We need the frame of a pair of locking pliers, 200,000 a year. Datum: its rear end on the adjusting screw's axis, x forward, y away from the moving handle.

- Rear: it holds a tapped steel sleeve, 11 mm outside and 12.5 mm long, from x = 0.5. The M10 screw in it pushes back with 4.1 kN.
- A strut 5 mm thick ends in a 7 mm slice of a 15.6 mm ball. The ball slides on the axis from x = 22 to 47, pressing toward +y with 1.3 kN. The strut swings out on the -y side.
- The moving jaw, 6 mm thick, pivots at (149, -5) with 5.4 kN. Its pin is 7.2 mm in one wall and 6 mm in the other.
- The fixed jaw's tang, 6.3 mm thick, is held by 6 mm rivets at (129, 4) and (166.5, 12).
- A spring hooks on at (76.5, 8.2) and pulls forward with 25 N.

The jaw end may be 12 mm wide without rivet heads. Expect damp. We can't form anything after hardening.

One strip of 1.8 mm 16MnCr5 can do all of this. It is blanked, pressed to a U and pierced, then its rear is rolled shut while soft.

In front, two cheeks stand 6.4 mm apart: 0.1 mm more than the tang and 0.4 mm more than the moving jaw. That makes 10 mm outside. Further back the channel widens and closes to a tube with a 15.8 mm bore, which guides the ball. A 5.4 mm slot lets the strut through but not the 7 mm ball. The channel is open ahead of the tube, so the ball can be entered there and drawn back.

The tube necks down to a collar round the sleeve. Two dovetails lock its seam, and copper braze fills it. The braze on the sleeve carries 4,100 / (π × 11 × 12.5) = 9.5 MPa.

A 3 mm wide tab, lanced from the back, takes the spring without another piece. The handle is case hardened last, for a hard skin on a tough core, and nickel plated against the damp.

CAD program (FreeCAD, mm):

```python
"""Fixed handle."""

import math

import FreeCAD as App
import Part
from FreeCAD import Vector

SHEET = 1.8  # both handles
WEB = 6  # the moving jaw, which turns between the cheeks
CHANNEL = WEB + 0.4  # between the cheeks of either handle
WIDTH = CHANNEL + 2 * SHEET
HOLE = 6
PIVOT = 7.2  # the pin's neck, in the far cheek: 3 kN between the jaws puts 5.4 kN on the pin
A = (149, -5)  # the moving jaw's pivot, on the fixed handle
JAW_RIVETS = [(166.5, 12), (129, 4)]
BUSH_D, BUSH_L, BUSH_X = 11, 12.5, 0.5
COLLAR_R, TUBE_R = BUSH_D / 2 + SHEET, 9.7
ROUND_ROWS = [(x, r, r, 2 * r + 0.1) for x, r in [(0, COLLAR_R), (BUSH_X + BUSH_L, COLLAR_R), (15.5, 7.7), (18, 8.6), (20.5, 9.4), (23, TUBE_R), (53, TUBE_R)]]
COLLAR_ROWS, NECK_ROWS, TUBE_ROWS = ROUND_ROWS[:2], ROUND_ROWS[1:-1], ROUND_ROWS[-2:]
FLARE_ROWS = [TUBE_ROWS[-1], (57.5, 10.4, 9.4, 21.5), (62, 11.2, 9, 28)]  # the strut's ball enters here, and is drawn back under the lips
GRIP_ROWS = [FLARE_ROWS[-1][:3], (74, 12.3, 9), (86, 13.7, 8.7), (98, 15.4, 7.7), (110, 17.3, 6), (122, 19.2, WIDTH / 2)]
CHEEK_ROWS = [GRIP_ROWS[-1], (180, 27, WIDTH / 2)]
FIXED_FORM = [COLLAR_ROWS, NECK_ROWS, TUBE_ROWS, FLARE_ROWS, GRIP_ROWS, CHEEK_ROWS]
CHEEK_EDGE = [(176, 35, 0), (174.5, 6, 20), (162, -16, 15), (125, -9.9, 0), (98, -4.8, 100), (62, -6.8, 0)]
TUBE_EDGE = [(54, -8.2, 10), (28, -8.4, 20), (18, -10, 0), (0, -10, 0), (0, 35, 0)]
SLOT_X, SLOT_W = 15.5, 5.4
SEAM_TABS, SEAM_TAB_R, SEAM_NECK_R, SEAM_W, SEAM_DEPTH = [(5, 1.8), (11, 1.8)], 2, 0.9, 0.3, 0.5  # two dovetails lock the seam, and the braze fills it up to a groove
TAB_ROOT, TAB_R, TAB_ANGLE, TAB_L, TAB_W = (80, 12.1), 3, 50, 6.5, 3  # the spring's tab


def line(a, b):
    return Part.LineSegment(a, b).toShape()


def arc(a, b, c):
    return Part.Arc(a, b, c).toShape()


def slot_wire(center, along, across, length, width):
    """A slot with round ends, length overall."""
    run, end, side = along * ((length - width) / 2), along * (width / 2), across * (width / 2)
    p1, p2 = center - run + side, center + run + side
    p3, p4 = center + run - side, center - run - side
    return Part.Wire([
        line(p1, p2),
        arc(p2, center + run + end, p3),
        line(p3, p4),
        arc(p4, center - run - end, p1),
    ])


def outline(corners):
    points = [Vector(x, y, -WIDTH) for x, y, _ in corners]
    body = Part.Face(Part.makePolygon(points + points[:1])).extrude(Vector(0, 0, 2 * WIDTH))
    for x, y, radius in corners:
        if radius:
            corner = Vector(x, y, 0)
            edge = min(body.Edges, key=lambda e: e.CenterOfMass.distanceToPoint(corner))
            body = body.makeFillet(radius, [edge])
    return body


def trough(form, wall):
    """The outside of a channel that opens toward -y, or with wall the room in it. Its back is round."""
    body = None
    for rows in form:
        sections = [
            slot_wire(Vector(x, back - height / 2, 0), Vector(0, 1, 0), Vector(0, 0, 1), height - 2 * wall, 2 * (half - wall))
            for x, back, half, height in [(*row, 60)[:4] for row in rows]
        ]
        loft = Part.makeLoft(sections, True, False, False, 8)
        body = body.fuse(loft) if body else loft
    return body


def pressing(form, wall, edge):
    """A pressed channel, trimmed to its edge."""
    return trough(form, 0).cut(trough(form, wall)).common(outline(edge))


def pivot_hole(x, y):
    """For shoulder rivets: the far cheek grips the knurled neck, the near one the tail."""
    base = Vector(x, y, -WIDTH)
    return Part.makeCylinder(PIVOT / 2, WIDTH, base).fuse(Part.makeCylinder(HOLE / 2, 2 * WIDTH, base))


def spring_tab():
    """Lanced from the fixed handle's back: the tab, and the window that it leaves."""
    x, y = TAB_ROOT
    outer, inner = TAB_R + SHEET / 2, TAB_R - SHEET / 2

    def on_bend(radius, angle):
        turn = math.radians(90 + angle)
        return Vector(radius * math.cos(turn), radius * math.sin(turn), 0)

    lean = math.radians(180 + TAB_ANGLE)
    reach = Vector(TAB_L * math.cos(lean), TAB_L * math.sin(lean), 0)
    outer_root, inner_root = Vector(0, outer, 0), Vector(0, inner, 0)
    outer_end, inner_end = on_bend(outer, TAB_ANGLE), on_bend(inner, TAB_ANGLE)
    profile = Part.Wire([
        line(inner_root, Vector(1, inner, 0)),
        line(Vector(1, inner, 0), Vector(1, outer, 0)),
        line(Vector(1, outer, 0), outer_root),
        arc(outer_root, on_bend(outer, TAB_ANGLE / 2), outer_end),
        line(outer_end, outer_end + reach),
        line(outer_end + reach, inner_end + reach),
        line(inner_end + reach, inner_end),
        arc(inner_end, on_bend(inner, TAB_ANGLE / 2), inner_root),
    ])
    tab = Part.Face(profile).extrude(Vector(0, 0, TAB_W)).translated(Vector(x, y - TAB_R, -TAB_W / 2))
    length = TAB_L + TAB_R
    window = Part.makeBox(length, 3 * SHEET, TAB_W, Vector(x - length, y - 1.5 * SHEET, -TAB_W / 2))
    return tab, window


def dovetails(gap=0):
    """The far half of the collar's seam: its edge along x, and the two tabs that stand beyond it."""
    end = SLOT_X + 1 - gap
    tab_r, neck_r = SEAM_TAB_R + gap, SEAM_NECK_R - gap
    edges = []
    start = Vector(-end, 0, gap)
    for x, z in SEAM_TABS:
        # each neck's arc is tangent to the edge and to the tab
        neck_z = gap + neck_r
        run = math.sqrt((tab_r + neck_r) ** 2 - (z - neck_z) ** 2)
        top = math.atan2(z - neck_z, run)
        left, right = [
            [
                Vector(x + side * (run - neck_r * math.cos(turn)), 0, neck_z + neck_r * math.sin(turn))
                for turn in (-math.pi / 2, (top - math.pi / 2) / 2, top)
            ]
            for side in (-1, 1)
        ]
        edges += [
            line(start, left[0]),
            arc(*left),
            arc(left[2], Vector(x, 0, z + tab_r), right[2]),
            arc(right[2], right[1], right[0]),
        ]
        start = right[0]
    corners = [
        start,
        Vector(end, 0, gap),
        Vector(end, 0, gap - 2 * SEAM_TAB_R),
        Vector(-end, 0, gap - 2 * SEAM_TAB_R),
        Vector(-end, 0, gap),
    ]
    edges += [line(a, b) for a, b in zip(corners, corners[1:])]
    return Part.Face(Part.Wire(edges)).extrude(Vector(0, -WIDTH, 0))


tab, window = spring_tab()
seam = (
    dovetails(SEAM_W)
    .cut(dovetails())
    .cut(Part.makeCylinder(COLLAR_R - SEAM_DEPTH, 4 * SLOT_X, Vector(-2 * SLOT_X, 0, 0), Vector(1, 0, 0)))
)
# the slot for the strut
slot_l = GRIP_ROWS[0][0]
slot = Part.Face(
    slot_wire(Vector(SLOT_X + slot_l / 2, 0, 0), Vector(1, 0, 0), Vector(0, 0, 1), slot_l, SLOT_W)
).extrude(Vector(0, -(WIDTH + 1), 0))

result = (
    pressing(FIXED_FORM, SHEET, CHEEK_EDGE + TUBE_EDGE)
    .cut(slot)
    .cut(seam)
    .cut(window)
    .cut(pivot_hole(*A))
    .fuse(tab)
)
for x, y in JAW_RIVETS:
    result = result.cut(Part.makeCylinder(HOLE / 2, 2 * WIDTH, Vector(x, y, -WIDTH)))

Part.show(result)
```
